Please design the hollow spindle on which a lab robot's tower swings, to and fro through 340°. z = 0 is the top face of the upper bearing, up is positive.

- Two 6005 bearings (bore 25, inner ring 32 mm outside) lie at z = -12 to 0 and -44 to -32, with a 20 mm spacer between their inner rings. These rings must be clamped to the spindle, with no play.
- Under the lower bearing a room 48 mm across goes down to z = -65. Wiring enters there from the side and needs the lowest 11 mm.
- A fixed plate with a 58 mm opening lies at z = 0 to 5.
- The tower's stack (flag, pulley with 56 mm hub, turntable) sits at z = 9.5 to 42. Pulley and turntable have 25 mm bores and must run true.
- Plastic bushes, 15 mm outside, line both ends of the wiring's passage.

A snagged arm loads the tower with 78 N at 274 mm: 21,400 N mm. Quantity: 400 a year.

One turned piece carries the bearings, the tower and the wiring. I choose steel C45, blackened. Both bearing seats, the shoulder and the thread are cut in one chucking, so they run true to each other.

The journal is 25.01 mm, a light press in the bearings. A 31 mm shoulder above it touches only the 32 mm inner ring. Below, an M25 x 1.5 thread takes a lock nut that clamps both inner rings against the spacer. A 5 mm keyway holds a tab washer, because the swinging could work the nut loose. The spindle ends at z = -53, which leaves the wiring its room.

The 56 mm flange turns in the fixed plate's opening with 1 mm to spare. Four M4 threads on a 42 mm circle hold the stack, and a 24.96 mm spigot centres pulley and turntable.

The 15 mm bore takes the bushes. The moment is greatest at the upper seat: 21,400 / 1,335 mm³ = 16 N/mm², low for C45.

The model, in build123d:

```python
"""Spindle."""

from math import sqrt
from build123d import *

FOOT_H = 3
CHASSIS_T = 6
SHEET = 1.5
FLOOR_SEAT_Z = FOOT_H + 4
FLOOR_SPACER = 6
FLOOR_Z = FLOOR_SEAT_Z + FLOOR_SPACER
CHASSIS_Z = FLOOR_Z + CHASSIS_T
PIVOT_H = 65
PIVOT_SKIRT = 21
BEARING_FIT = 0.01
BIG_BEARING = (25, 32, 47, 12)
SPINDLE_BORE = 15
BORE_CHAMFER = 0.5
SHOULDER_D = 31
SHOULDER_H = 2
FLANGE_D = 56
FLANGE_H = 7.5
FLANGE_PCD = 42
NUT_THREAD = 9
KEYWAY = 5
KEYWAY_R = 10.4
PIVOT_Z = CHASSIS_Z + PIVOT_H
FLAG_Z = PIVOT_Z + SHOULDER_H + FLANGE_H
PULLEY_H = 19
TABLE_T = 12
TABLE_Z = FLAG_Z + SHEET + PULLEY_H
MAST_Z = TABLE_Z + TABLE_T
Z = Vector(0, 0, 1)
RISE, SINKS = (Align.CENTER, Align.CENTER, Align.MIN), (Align.CENTER, Align.CENTER, Align.MAX)


def level(points, z):
    return [(x, y, z) for x, y in points]


def square(pitch, x=0, y=0):
    return [(x + i * pitch / 2, y + j * pitch / 2) for i in (-1, 1) for j in (-1, 1)]


def spots(points, out, frame=Location()):
    """A place at each point, its z along out."""
    return [frame * Plane(p, z_dir=out).location for p in points]


def drill(points, out, d, depth):
    with Locations(*spots(points, out)):
        Cylinder(d / 2, depth, align=SINKS, mode=Mode.SUBTRACT)


def round_(d, z0, z1, mode=Mode.ADD):
    with Locations((0, 0, z0)):
        Cylinder(d / 2, z1 - z0, align=RISE, mode=mode)


FLANGE_XY = square(FLANGE_PCD / sqrt(2))
SEAT_END = PIVOT_SKIRT - PIVOT_H  # where the lower bearing's seat ends, from the spindle's shoulder
SPINDLE_TOP = MAST_Z - 1 - PIVOT_Z

journal, end = BIG_BEARING[0], SEAT_END - NUT_THREAD
with BuildPart() as spindle:
    round_(journal, end, SEAT_END)  # M25x1.5
    round_(journal + BEARING_FIT, SEAT_END, 0)
    round_(SHOULDER_D, 0, SHOULDER_H)
    round_(FLANGE_D, SHOULDER_H, SHOULDER_H + FLANGE_H)
    round_(journal - 0.04, SHOULDER_H, SPINDLE_TOP)
    rims = spindle.edges().filter_by(GeomType.CIRCLE).sort_by(Axis.Z)
    chamfer([rims[0], rims[-1]], 1)
    round_(SHOULDER_D, SEAT_END - 1, SEAT_END + 2, Mode.SUBTRACT)  # thread relief
    round_(journal - 2.2, SEAT_END - 1, SEAT_END + 2)
    round_(SPINDLE_BORE, end, SPINDLE_TOP, Mode.SUBTRACT)
    chamfer(spindle.edges(Select.LAST).filter_by(GeomType.CIRCLE), BORE_CHAMFER)
    with BuildSketch(Plane.YZ.offset(KEYWAY_R)):  # for the tab washer's tongue
        SlotCenterPoint((0, end), (0, SEAT_END - 0.5), KEYWAY)
    extrude(amount=KEYWAY, mode=Mode.SUBTRACT)
    drill(level(FLANGE_XY, SHOULDER_H + FLANGE_H), Z, 4, FLANGE_H)

result = spindle.part
```
